- In a rail base for plug-in surge modules, this part takes a signal line's current from a bar to a fixed bridge, or to the module's board once that slides in between.
- It must touch the board's pad at least 2.5 mm of travel before leaving the bridge, as modules tilt.
- Datum: h from the bar's front face, d from the pocket's inner wall, x from the pocket's middle.
- Bar: flat at h 0, d 0.1 to 1.6, x ±1.5 mm.
- Bridge: face at d 3.3, h 0.4 to 3.8, x ±2.3 mm.
- Board: 0.5 mm thick, slides along d 3.3 from the front to h 0.6, pad inward; push on it 4 N at most.
- Pocket: x ±2.95, h up to 7.7 mm. The next contact is 7 mm along x; keep 1.5 mm clear.
- 5 A; 2.5 kA impulse (1,560 J/Ω); -40 to +80 °C.
- 1.6 million a year, half in mirrored places.

Touching the pad early and leaving the bridge late are two jobs, so I slit one strip into three fingers.

Two hairpins, 1.95 mm wide, press on the bridge. Folding gives each about 15 mm of strip in a pocket 7.7 mm high. I estimate 0.8 N each on the bridge and 1.5 N on a board, to be tested. Made just touching the bridge, they would press on it with nothing and on a board with only 0.5 mm x 0.8 N / 0.6 mm = 0.7 N. So the front legs are left 6° further open at the top: the free tips stand 0.6 mm beyond the bridge's face, which pushes them back. At the top, 1.5 N x 6.2 mm / 0.0203 mm³ is about 460 MPa, hence spring-hard phosphor bronze. Their section is 2 x 1.95 x 0.25 = 0.98 mm², which the impulse warms by 1,560 x 0.12 / (0.98² x 3.4) = 57 K.

The 0.9 mm middle finger bulges near the pocket's front and meets the pad 2.8 mm before the hairpins lift.

The 5.3 mm width leaves 1.7 mm to the next contact. The shape is symmetrical, so one progressive die serves every place. The foot is laser welded to the bar, and the pair is silver plated.

The part in CadQuery (millimetres):

```python
"""Contact spring, drawn free; the bridge's face, at X = 4.7, pushes its hairpins back by 0.6.

From the brief's datum: X = d + 1.4, Y = h + 3.5, and Z is the brief's x.
"""

import math

import cadquery as cq

WALL = 0.8
PLAY = 0.1
FLOOR = 12
CEILING = FLOOR - WALL
BAR_T = 0.8
SPINE = 1.4
SHELF = 3.1
LEAF_T, LEAF_R, LEAF_W, LEADER_W, SLIT, SLIT_END, LEAF_HEEL = 0.25, 0.6, 5.3, 0.9, 0.25, 2.4, 3.1
LEAF_FOOT, LEAF_BACK, LEAF_TOP, CONTACT_Y = SHELF + (BAR_T + LEAF_T) / 2, SPINE + LEAF_T / 2, CEILING - PLAY - LEAF_T / 2, 4.75
LEAF_PATH = [(LEAF_HEEL, LEAF_FOOT), (LEAF_BACK, LEAF_FOOT), (LEAF_BACK, LEAF_TOP), (3.4, LEAF_TOP), (4.6, CONTACT_Y), (4.45, 4.3)]
LEADER_PATH = [(LEAF_HEEL, LEAF_FOOT), (1, LEAF_FOOT), (4.7, 9.5), (3.5, 10.85)]
FINGER_W = (LEAF_W - LEADER_W) / 2 - SLIT
# LEAF_PATH is a hairpin pushed back to the bridge's face; free, its front leg stands open about the top bend
PRELOAD = 6  # degrees: 0.6 mm and 0.8 N on the bridge, 1.5 N on a board
TURN, (BEND_X, BEND_Y) = math.radians(PRELOAD), LEAF_PATH[3]
FREE_PATH = LEAF_PATH[:4] + [
    (
        BEND_X + (x - BEND_X) * math.cos(TURN) - (y - BEND_Y) * math.sin(TURN),
        BEND_Y + (x - BEND_X) * math.sin(TURN) + (y - BEND_Y) * math.cos(TURN),
    )
    for x, y in LEAF_PATH[4:]
]
FINGERS = [(FREE_PATH, FINGER_W, k * (LEAF_W - FINGER_W) / 2) for k in (-1, 1)] + [(LEADER_PATH, LEADER_W, 0)]


def left_side(path, t, r):
    """The left side of a bent strip: its start, its bends as three-point arcs, and its end."""
    points = [cq.Vector(x, y, 0) for x, y in path]
    ways = [(b - a).normalized() for a, b in zip(points, points[1:])]
    lefts = [cq.Vector(-way.y, way.x, 0) for way in ways]
    bends = []
    for i, corner in enumerate(points[1:-1]):
        u, v = ways[i], ways[i + 1]
        turn = math.copysign(1, u.cross(v).z)
        inward = (v - u).normalized()
        center = corner + inward * ((r + t / 2) / math.cos(u.getAngle(v) / 2))
        radius = r if turn > 0 else r + t
        arc = (
            center - lefts[i] * (turn * radius),
            center - inward * radius,
            center - lefts[i + 1] * (turn * radius),
        )
        bends.append([(p.x, p.y) for p in arc])
    start = points[0] + lefts[0] * (t / 2)
    end = points[-1] + lefts[-1] * (t / 2)
    return (start.x, start.y), bends, (end.x, end.y)


def band(path, t, r):
    """The edge view of a strip, bent along its middle line with inside radius r."""
    start, bends, end = left_side(path, t, r)
    back_start, back_bends, back_end = left_side(path[::-1], t, r)
    outline = cq.Workplane("XY").moveTo(*start)
    for a, middle, b in bends:
        outline = outline.lineTo(*a).threePointArc(middle, b)
    outline = outline.lineTo(*end).lineTo(*back_start)
    for a, middle, b in back_bends:
        outline = outline.lineTo(*a).threePointArc(middle, b)
    return outline.lineTo(*back_end).close()


def strip(path, t, r, width):
    return band(path, t, r).extrude(width / 2, both=True)


slit_ends = (
    cq.Workplane("XZ", origin=(SLIT_END, LEAF_FOOT, 0))
    .pushPoints([(0, k * (LEADER_W + SLIT) / 2) for k in (-1, 1)])
    .circle(SLIT / 2)
    .extrude(LEAF_T, both=True)
)
leaf = (
    cq.Workplane("XZ", origin=((LEAF_HEEL + SLIT_END) / 2, LEAF_FOOT, 0))
    .rect(LEAF_HEEL - SLIT_END, LEAF_W)
    .extrude(LEAF_T / 2, both=True)
    .cut(slit_ends)
)
for path, wide, z in FINGERS:
    leaf = leaf.union(strip(path, LEAF_T, LEAF_R, wide).translate((0, 0, z)))

result = leaf
```
